- Stands over the electronics in a warehouse robot's nose and holds up two posts, which carry the front cover and a laser scanner.
- Datum: centre of four chassis bosses, on their top face. They are tapped M5, at 88 mm to each side and 15 mm fore and aft.
- The posts are hexagons 10 mm across flats, tapped M5 from below. They stand 55 mm to each side, 14 mm ahead of the datum, with their feet 101 mm up.
- Electronics 134 mm wide and 90 mm high must pass underneath.
- Load: the 0.4 kg scanner, and a 200 N push down by someone leaning on the nose.
- 1,000 a year, hidden, dry.

One strip of sheet, bent four times into a hat, gives both feet, both legs and the top. I take 2 mm DC01, laser-cut and bent at an inside radius of 2.5, then zinc-plated.

The legs' outer faces are 144 apart, so 140 is clear inside for electronics 134 wide. Under the top, 99 mm is free. The strip is 52 wide: the post holes, 14 ahead of the middle, have their centres 12 mm from the edge.

Placing the legs close to the posts keeps bending small. Each post brings 100 N at 16 mm from its leg's middle, or 1.6 N m. At the post holes the section is 46.5 x 2² / 6 = 31 mm³, so the stress is about 52 MPa. DC01 yields at 140 or more.

All six holes are 5.5 mm, which gives each M5 screw 0.25 mm of play each way. None of the six can be reached once the cover is on. So the posts are set 110 mm apart and tightened on the bench, and the feet are tightened before the cover goes on.

CAD program (build123d, mm):

```python
"""Nose bridge. Its x runs across the robot."""

from build123d import *

WELL_SCREW_X = -409
WELL_SCREW_Y = 55
PAD_Z = 44
SHEET_T, BEND_R = 2, 2.5
BRIDGE_X, BRIDGE_TOP, BRIDGE_Y, BRIDGE_W, BRIDGE_FOOT_Y, BRIDGE_BOLT_X = -395, 145, 72, 52, 88, 15
CLEAR = {2.2: 2.4, 3: 3.4, 4: 4.5, 5: 5.5, 6: 6.6, 8: 9, 10: 11}
UP = (0, 0, 1)
SIDES = (-1, 1)


def corners(dx, dy, centre=(0, 0)):
    return [(centre[0] + i * dx, centre[1] + j * dy) for i in SIDES for j in SIDES]


def at(points, z):
    return [(x, y, z) for x, y in points]


def facing(point, out=UP):
    """A place whose z axis points along out."""
    return Location(Plane(point, x_dir=(0, 1, 0) if abs(out[0]) > 0.9 else (1, 0, 0), z_dir=out))


def turned(profile):
    """A solid of revolution about z from (radius, z) points."""
    with BuildPart() as p:
        with BuildSketch(Plane.XZ):
            with BuildLine():
                Polyline(*profile, close=True)
            make_face()
        revolve(axis=Axis.Z)
    return p.part


def sink(points, out, steps):
    """Cuts a stepped hole at each point of the part being built. steps: (diameter, depth) from the face inward."""
    tool = turned([(0, 0), *((d / 2, -depth) for d, depth in steps), (0, -steps[-1][1])])
    with Locations(*[facing(point, out) for point in points]):
        add(tool, mode=Mode.SUBTRACT)


def drilled(points, d, depth, out=UP):
    sink(points, out, [(d, 0), (d, depth)])


def folded(path, width):
    """A strip of sheet along a path of (x, z) points on its middle plane, width along y."""
    first = Vector(path[1][0] - path[0][0], 0, path[1][1] - path[0][1])
    with BuildPart() as p:
        with BuildLine(Plane.XZ):
            FilletPolyline(*path, radius=BEND_R + SHEET_T / 2)
        with BuildSketch(Plane((path[0][0], 0, path[0][1]), x_dir=(0, 1, 0), z_dir=first)):
            Rectangle(width, SHEET_T)
        sweep()
    return p.part


MID = SHEET_T / 2
BRIDGE_PATH = [(-BRIDGE_FOOT_Y - 10, MID), (MID - BRIDGE_Y, MID), (MID - BRIDGE_Y, BRIDGE_TOP - PAD_Z - MID), (BRIDGE_Y - MID, BRIDGE_TOP - PAD_Z - MID), (BRIDGE_Y - MID, MID), (BRIDGE_FOOT_Y + 10, MID)]

top = BRIDGE_TOP - PAD_Z
with BuildPart() as p:
    add(folded(BRIDGE_PATH, BRIDGE_W))
    drilled(at(corners(BRIDGE_FOOT_Y, BRIDGE_BOLT_X), SHEET_T), CLEAR[5], SHEET_T)
    drilled([(side * WELL_SCREW_Y, BRIDGE_X - WELL_SCREW_X, top) for side in SIDES], CLEAR[5], SHEET_T)

result = p.part
```
